A fixed divider separates the two air spaces in a vane actuator's chamber. Take the chamber's centre as datum, z along the shaft; the divider sits on the −y side.

Requirements:
- Chamber: bore 21.2, length 17, corners R1.5. The turning hub is 10.6 across.
- The vane, 4 thick, must swing 181° between the divider's two faces, symmetrically about +y.
- Each end wall has two holes, 2.8 across and 2.2 deep, at radius 7.3, 225° and 315°. Their mouths are countersunk to 3.4 across, 0.3 deep.
- A rubber frame seal 1.2 wide lies in the plane x = 0 and needs a seat 1 mm back from bore, hub and end walls.
- Two 4.2 air ports enter through the bore at x = ±5, z = 4.5. Air must reach the vane even when it rests against the divider.
- Pressure difference 0.7 MPa, either way.
- Fill spare volume where possible.
- 20,000 a year.

Nothing turns on this piece and its seal closes the gaps, so a moulding in PBT-GF30 will do. The glass keeps it stiff.

It fills most of the lower half of the chamber, with 0.1 of play at bore and ends and 0.25 at the hub. The upper faces of its wings lean 0.5° each, which gives the 181°.

Air pushes it sideways with 0.7 × 17 × 5.3 = 63 N. Two pins at each end share that at 16 N apiece, or about 18 with the twist from its offset, and keep it from rocking. They are 2.7 across and 1.8 long, with R0.25 at the root. They carry most when the air holds the vane against a wing: its torque of 63 × 7.95 = 501 N mm lands about 7 from the axis, as 72 N downward. Each pin on that side then takes 16 N sideways and 34 N downward, 37 N in all. About 1 mm from the root that bends it at 37 × 1 / 1.93 = 19 MPa, and PBT-GF30 stands over 100.

The wings would cover the ports, so I cut their outside back to radius 9.1 from z = 1.5 to the end. Air then runs along the relief to the wing's tip and gets behind the vane. I repeat the relief at the other end: the walls stay even and the piece fits either way up. The mould parts at half height, with 0.6° of draft each way.

The model, in build123d:

```python
"""Stopper."""

from math import cos, radians, sin, tan
from build123d import *

BODY_R = 17
MOULD_DRAFT = 0.6
EDGE = 0.3
BORE_R = 10.6
CHAMBER_H = 8.5  # depth in each half
CORNER_R = 1.5  # vane and stopper seal share it: their round corners enter each bore first and ease the rubber in
PIN_R, PIN_H, PIN_ROOT = 1.35, 1.8, 0.25  # two pins at each end keep the stopper from rocking, and clock the halves
PIN_CIRCLE_R, PIN_ANGLES = 7.3, (225, 315)
SLEEVE_R, VANE_T = 5.3, 4
BODY_TRAVEL = 181  # under full torque the pins' play and the vane's rubber add about 2.5 degrees
MEAN_R = (SLEEVE_R + BORE_R) / 2
STOPPER_PLAY = 0.1
STOPPER_INNER_R, WING_X = SLEEVE_R + 0.25, 9
RELIEF_R, RELIEF_Z, RELIEF_X = 9.1, 1.5, 2.7  # air way from each port to its chamber; at both ends, which keeps the wings' walls even
SEAL_H = 1
SEAL_GROOVE_W = 1.7


def slope(height, angle):
    """How far a face that leans by the angle moves over the height."""
    return height * tan(radians(angle))


def polar(radius, angle):
    return radius * cos(radians(angle)), radius * sin(radians(angle))


def profile(*points):
    """A half section in radius and height, to be revolved about z. A third number rounds that corner."""
    with BuildSketch(Plane.XZ) as sketch:
        Polygon(*[point[:2] for point in points], align=None)
        for r, z, corner in [point for point in points if len(point) == 3]:
            fillet(sketch.vertices().sort_by_distance((r, z, 0))[0], corner)
    return sketch.sketch


def drafted(outline, z_from, z_to, angle):
    """A prism that has the outline at z_from and narrows toward z_to."""
    up = 1 if z_to > z_from else -1
    with BuildPart() as prism:
        extrude(outline, abs(z_to - z_from), dir=(0, 0, up))
        draft(prism.faces().filter_by(lambda f: abs(f.normal_at().Z) < 0.1), Plane.XY, up * angle)
    return prism.part.moved(Pos(0, 0, z_from))


def pin_places():
    return [polar(PIN_CIRCLE_R, a) for a in PIN_ANGLES]


def chamber(grow):
    """The chamber's room, grown by so much on all sides."""
    r, half, corner = BORE_R + grow, CHAMBER_H + grow, CORNER_R + grow
    with BuildPart() as room:
        revolve(profile((0, -half), (r, -half, corner), (r, half, corner), (0, half)), Axis.Z)
    return room.part


def stopper_outline():
    over = BODY_TRAVEL / 2 - 90
    face = VANE_T / 2 / cos(radians(over))
    with BuildSketch() as sketch:
        Polygon((0, -face), (-WING_X, -face - slope(WING_X, over)), (-WING_X, -BODY_R), (WING_X, -BODY_R), (WING_X, -face - slope(WING_X, over)), align=None)
        Circle(BORE_R - STOPPER_PLAY, mode=Mode.INTERSECT)
        Circle(STOPPER_INNER_R, mode=Mode.SUBTRACT)
        with Locations((0, -SLEEVE_R - SEAL_H)):
            Rectangle(SEAL_GROOVE_W, 2, align=(Align.CENTER, Align.MIN), mode=Mode.SUBTRACT)
        with Locations((0, SEAL_H - BORE_R)):
            Rectangle(SEAL_GROOVE_W, 2, align=(Align.CENTER, Align.MAX), mode=Mode.SUBTRACT)
    return sketch.sketch


half = CHAMBER_H - STOPPER_PLAY
with BuildPart() as end:
    add(drafted(stopper_outline(), 0, half, MOULD_DRAFT))
    add(chamber(-STOPPER_PLAY), mode=Mode.INTERSECT)
    with Locations((0, -MEAN_R, CHAMBER_H - SEAL_H)):
        Box(SEAL_GROOVE_W + 2 * slope(CHAMBER_H - SEAL_H, MOULD_DRAFT), 8, 2, align=(Align.CENTER, Align.CENTER, Align.MIN), mode=Mode.SUBTRACT)
    with Locations(*[(x, y, half) for x, y in pin_places()]):
        Cylinder(PIN_R, PIN_H, align=(Align.CENTER, Align.CENTER, Align.MIN))
    roots, tips = end.edges().filter_by(GeomType.CIRCLE).filter_by(lambda e: abs(e.radius - PIN_R) < 0.01).group_by(Axis.Z)
    fillet(roots, PIN_ROOT)
    chamfer(tips, EDGE)
with BuildPart() as air_way:
    revolve(profile((RELIEF_R, RELIEF_Z), (BODY_R, RELIEF_Z), (BODY_R, CHAMBER_H), (RELIEF_R - slope(CHAMBER_H - RELIEF_Z, 1), CHAMBER_H)), Axis.Z)
    with BuildSketch(Plane.XZ):
        Polygon((-RELIEF_X, RELIEF_Z), (RELIEF_X, RELIEF_Z), (RELIEF_X - 0.1, CHAMBER_H), (0.1 - RELIEF_X, CHAMBER_H), align=None)
    extrude(amount=BODY_R, both=True, mode=Mode.SUBTRACT)
with BuildPart() as stopper:
    add(end.part)
    add(air_way.part, mode=Mode.SUBTRACT)
    mirror(about=Plane.XY)

result = stopper.part
```
